Depot staff reach a robot's fuses and contactors through an opening in its deck, and this part closes it flush. The opening runs from y 245 to 540 and x ±380 (mm from the robot's middle), with 50 mm rear and 10 mm front corners, and at its front a lifting cover's clearance reaches in to y 270 over x ±270. Support lies 2 mm below the deck's surface: tabs with M4 threads at (±130, 526) and (±366, 460), and frame ears at x ±294 up to y 270. A turning plate's arms pass 8 mm above, so the part has to be freed and drawn out rearward through that gap; 200 a year.

Flush on supports 2 mm down means a flat 2 mm sheet, and the 8 mm gap rules out a handle or folded edges. I choose 5052 aluminium, laser cut and powder coated; it weighs about 1.1 kg, so one hand can slide it out.

The outline follows the opening with a 1 mm gap all round. The front edge is cut back to y 270 between x ±270, to keep clear of the lifting cover. The remaining front corners rest on the frame's ears, which need no screws.

Four 5.5 mm holes take the M4 screws with 0.75 mm of float each way, so the panel can be centred in its opening. A half-round notch of 4 mm radius in the middle of the rear edge lets a screwdriver lift it.

The model, in FreeCAD:

```python
"""Rear panel. Over fuses, contactors and the battery's plugs."""

import FreeCAD as App
import Part
from FreeCAD import Vector

WIDTH, LENGTH, CORNER = 860, 1180, 100  # plate and shell in plan
SIDE_X, END_Y = WIDTH / 2, LENGTH / 2
DECK_T = 2
DECK_RIM, PANEL_GAP, PANEL_INSET, PRY_NOTCH = 50, 1, 64, 8  # two service panels lie flush in the deck, under the plate
PANEL_END_SCREWS = [(x, y * (END_Y - PANEL_INSET)) for y in (-1, 1) for x in (-130, 130)]
PANEL_SIDE_SCREWS = [(x * (SIDE_X - PANEL_INSET), y) for x in (-1, 1) for y in (-460, 460)]  # all eight lie open when the plate stands across
COVER_W, COVER_L, COVER_Y, COVER_GAP = 532, 580, -24, 4  # the part of the deck that rises with the table
EAR_YS = (-190, 245)
CLEAR = {3: 3.4, 4: 4.5, 5: 5.5, 6: 6.6, 8: 9, 10: 11}


def discs(points, d):
    """Cylinders that reach through the deck."""
    return [Part.makeCylinder(d / 2, DECK_T + 2, Vector(x, y, -1)) for x, y in points]


def upright_edges(shape):
    return [e for e in shape.Edges if e.BoundBox.ZLength > DECK_T / 2]


def lift_opening():
    width, length = COVER_W + 2 * COVER_GAP, COVER_L + 2 * COVER_GAP
    box = Part.makeBox(width, length, DECK_T + 2, Vector(-width / 2, COVER_Y - length / 2, -1))
    return box.makeFillet(5, upright_edges(box))


def panel_blank(end, gap):
    """What the deck's rim encloses before the front ears (end = -1) or behind the rear ones (1), less a gap."""
    inset = DECK_RIM + gap
    width = WIDTH - 2 * inset
    outer_y = end * (END_Y - inset)
    ear_y = EAR_YS[end > 0] + end * gap
    blank = Part.makeBox(width, abs(outer_y - ear_y), DECK_T, Vector(-width / 2, min(outer_y, ear_y), 0))
    for y, radius in ((outer_y, CORNER - inset), (ear_y, 10 - gap)):
        corners = [e for e in upright_edges(blank) if abs(e.CenterOfMass.y - y) < 0.01]
        blank = blank.makeFillet(radius, corners)
    return blank


end = 1

part = panel_blank(end, PANEL_GAP).cut(lift_opening())
notch = discs([(0, end * (END_Y - DECK_RIM - PANEL_GAP))], PRY_NOTCH)
holes = discs([(x, y) for x, y in PANEL_END_SCREWS + PANEL_SIDE_SCREWS if y * end > 0], CLEAR[5])
part = part.cut(notch + holes)

result = part.removeSplitter()
Part.show(result)
```
